This is one blade of a two-blade folding propeller on a spraying drone, turning clockwise seen from above. Datum: the pivot's axis, at mid-height of the blade's root.

- The pivot is 24 mm from the motor's axis. A bronze bush, 7 mm outside and 8 mm long, must be fixed in the blade for good.
- Washers 10 mm across bear on the root above and below, 8 mm apart.
- The hub's pillar begins 9.5 mm from the pivot.
- The motor's top, 72 mm across, lies 11.5 mm below the datum, and the blade folds over it.
- Folded, the blade lies in a foam slot, 32 x 5.6 mm, 235 to 250 mm out.
- The tip may reach 286 mm.

At 5,170 rpm expect a pull of 1.55 kN and 45 N of lift. 1,800 a year.

The pull decides the root and the air decides the rest. A twisted blade at 1,800 a year suits injection moulding, in nylon with 30% glass. Gated at the eye, the fibres lie along the span, where the pull acts. The bush is moulded in.

The eye is 18 mm across, which clears the pillar by 0.5 mm, and 8 mm thick between the washers. Beside the bush, 88 mm² carries 1.55 kN: 18 MPa on average. Past the eye the shank thins to 6 mm and runs out in a point 40 mm from the pivot.

The tip is 281 mm from the pivot. In plan the blade is widest, 52 mm, between 50 and 78 mm out. It is pitched about 18° there and 8° near the tip, since the outer part meets the air faster.

The trailing edge drops only 6.8 mm in the first 33 mm, so it folds over the motor without touching. Further out it drops to 10.8 mm. Edges are 0.9 mm thick so that they fill.

The model, in CadQuery:

```python
"""CW blade."""

import cadquery as cq

BLADE_SEAT_D = 10
EYE_R, EYE_T, SHANK_T, SHANK_L = 9, 8, 6, 40
EYE_BUSH_D = 7
EYE_RAMP = (1.5, 4.5)
BLADE_EDGE = 0.9
BLADE_ROWS = [(6, 5, 0, -5, 0, 1.6), (14, 11, 1, -13, -2.2, 2.4), (22, 17, 2.6, -21.5, -4.6, 2.9), (33, 21, 4.4, -28, -6.8, 3.2), (50, 22, 6.2, -30, -10.2, 3.3),
              (78, 22.5, 6.8, -29.5, -10.8, 3.2), (115, 22, 5.8, -26.5, -8.8, 3), (155, 20, 4.4, -22, -6.3, 2.6), (195, 18, 3.2, -17.5, -4.3, 2.2),
              (230, 16, 2.3, -14, -3, 1.8), (255, 14, 1.7, -11, -2.2, 1.5), (270, 12, 1.3, -9, -1.8, 1.2), (278, 9, 0.9, -6.5, -1.3, 0.9), (281, 5, 0.3, -3, -0.8, 0.5)]


def make_ccw_blade():
    side = [(-EYE_R - 1, EYE_T / 2), (EYE_RAMP[0], EYE_T / 2), (EYE_RAMP[1], SHANK_T / 2), (SHANK_L + 1, SHANK_T / 2)]
    # the eye, thickest where the pin pulls, runs out in a pointed shank
    top, bottom, tip = cq.Vector(0, EYE_R, 0), cq.Vector(0, -EYE_R, 0), cq.Vector(SHANK_L, -2, 0)
    eye = cq.Wire.assembleEdges([
        cq.Edge.makeThreePointArc(top, cq.Vector(-EYE_R, 0, 0), bottom),
        cq.Edge.makeTangentArc(bottom, cq.Vector(1, 0, 0), tip),
        cq.Edge.makeTangentArc(top, cq.Vector(1, 0, 0), tip),
    ])
    profile = cq.Workplane("XZ").polyline(side + [(x, -z) for x, z in side[::-1]]).close().extrude(2 * EYE_R, both=True)
    root = (
        cq.Workplane("XY").add(eye).toPending().extrude(EYE_T, both=True)
        .intersect(profile)
        .union(cq.Workplane("XY").circle(BLADE_SEAT_D / 2).extrude(EYE_T / 2, both=True))
    )

    sections = []
    for span, y0, z0, y1, z1, back in BLADE_ROWS:
        lead, trail, land = cq.Vector(y0, z0), cq.Vector(y1, z1), cq.Vector(0, BLADE_EDGE / 2)
        sections.append(
            cq.Workplane("YZ").workplane(offset=span)
            .bezier([lead + land, lead + (trail - lead) * 0.08 + cq.Vector(0, 1.5 * back), lead + (trail - lead) * 0.5 + cq.Vector(0, 1.2 * back), trail + land])
            .lineTo(y1, z1 - BLADE_EDGE / 2)
            .lineTo(y0, z0 - BLADE_EDGE / 2)
            .close()
            .val()
        )
    blade = cq.Workplane(obj=cq.Solid.makeLoft(sections))
    bush = cq.Workplane("XY").circle(EYE_BUSH_D / 2).extrude(2 * EYE_T, both=True)
    return blade.union(root).cut(bush)


result = make_ccw_blade().mirror("XZ")
```
